- Fills the front end of an aeroplane's detachable tail boom, between its structural tube and its fairing, and anchors two draw latches that pull the boom home.
- Datum: the joint's plane, on the tube's axis.
- The tube is 44.45 mm across and passes right through.
- The fairing's inside is round, of radius 30.6 at the joint, centred 5 mm below the tube's axis. At 78 mm behind the joint these are about 30.15 and 4.4.
- Each latch pulls with 300 N. Its two 2.2 mm screws enter from the side, 57 and 69 mm behind the joint, at the height of the fairing's centre.
- In the joint's plane the latches press this part's front face against a collar in the aeroplane's pod.
- A 4 mm dowel, 24 long and half of it in this part, stands 29 mm below the tube's axis and keeps the tail from turning.
- Outdoor use; 120 a year.

Tube and fairing are not concentric, and the fairing tapers, so the space between them is a lopsided ring. Sintered PA12 fills it without a tool.

The eccentricity is useful. Above the tube the wall is only 3 mm, but below it is 13 mm, which gives the dowel's 4.1 mm hole more than 4 mm of material all round. The hole is 12 mm deep.

The ring is 78 mm long, so it reaches 9 mm past the last latch screw. Four 1.8 mm pilots take the screws; the side walls of about 8 mm give them their grip.

The latches' 600 N presses the ring's front face against the pod's collar, and does not pass through the tube. The bond in the bore takes what pulls the tail aft, up to 600 N before the joint opens. Over π × 44.45 × 78 mm that is only 0.06 MPa. It also takes the tail's twist from the tube to the ring and its dowel; each N m adds no more than 0.004 MPa. The bore is 44.75 mm, which leaves 0.15 mm for adhesive all round.

The part in build123d (millimetres):

```python
"""Boom root ring. X runs aft, Y to the right and Z up; the joint's plane is at x = 1312, and the tube's axis at y = 0, z = 41."""

from build123d import *

SIDES = (1, -1)  # right, left
GLUE = 0.15  # bond line
SMALL_PILOT = 1.8
BOOM_ROOT = (1312, 36, 32)
BOOM_TAIL = (2176, 43, 27)
BOOM_WALL = 1.4
ROOT_RING_L = 78
BOOM_Z = 41
BOOM_D = 44.45
BOOM_DOWEL_Z = 12
TOGGLE_X = 1324
TOGGLE_HOLES = (-45, -57)


def at(point, z_dir, x_dir=None):
    return Plane(origin=point, x_dir=x_dir, z_dir=z_dir).location


def between(a, b, value):
    """The row on the straight line through two rows whose first entry is value."""
    return [p + (q - p) * (value - a[0]) / (b[0] - a[0]) for p, q in zip(a, b)]


def boom_body(start, end, inset=0):
    """The boom's tapered fairing from start to end, inset under its skin."""
    with BuildPart() as body:
        for x in (start, end):
            _, z, radius = between(BOOM_ROOT, BOOM_TAIL, x)
            with BuildSketch(Plane.YZ.offset(x)):
                with Locations(Location((0, z), 37)):
                    Circle(radius - inset)
        loft()
    return body.part


def bores(places, d, depth, above=1):
    """Holes down from the faces at those places."""
    return [place * Solid.make_cylinder(d / 2, depth + above, Plane.XY.offset(-depth)) for place in places]


def boom_side(x, side):
    """A place on the side of the boom's fairing; z points out and x forward."""
    _, z, radius = between(BOOM_ROOT, BOOM_TAIL, x)
    taper = (BOOM_ROOT[2] - BOOM_TAIL[2]) / (BOOM_TAIL[0] - BOOM_ROOT[0])
    return at((x, side * radius, z), (taper, side, 0), (-1, side * taper, 0))


def toggle_places(holes, side):
    return [boom_side(TOGGLE_X, side) * Pos(x, 0, 0) for x in holes]


def along_boom(x, z=BOOM_Z):
    return at((x, 0, z), (1, 0, 0), (0, 1, 0))


DOWEL_D, DOWEL_L = 4, 24
start = BOOM_ROOT[0]
end = BOOM_ROOT[0] + ROOT_RING_L
inset = BOOM_WALL + GLUE
bore = BOOM_D
screws = TOGGLE_HOLES
dowel = DOWEL_D + 0.1

with BuildPart() as ring:
    add(boom_body(start, end, inset))
    add(bores([along_boom(end)], bore + 2 * GLUE, 100), mode=Mode.SUBTRACT)
    add(bores([along_boom(BOOM_ROOT[0], BOOM_DOWEL_Z)], dowel, DOWEL_L / 2 + 2, DOWEL_L / 2), mode=Mode.SUBTRACT)
    add(bores([place for s in SIDES for place in toggle_places(screws, s)], SMALL_PILOT, 10), mode=Mode.SUBTRACT)

result = ring.part
```
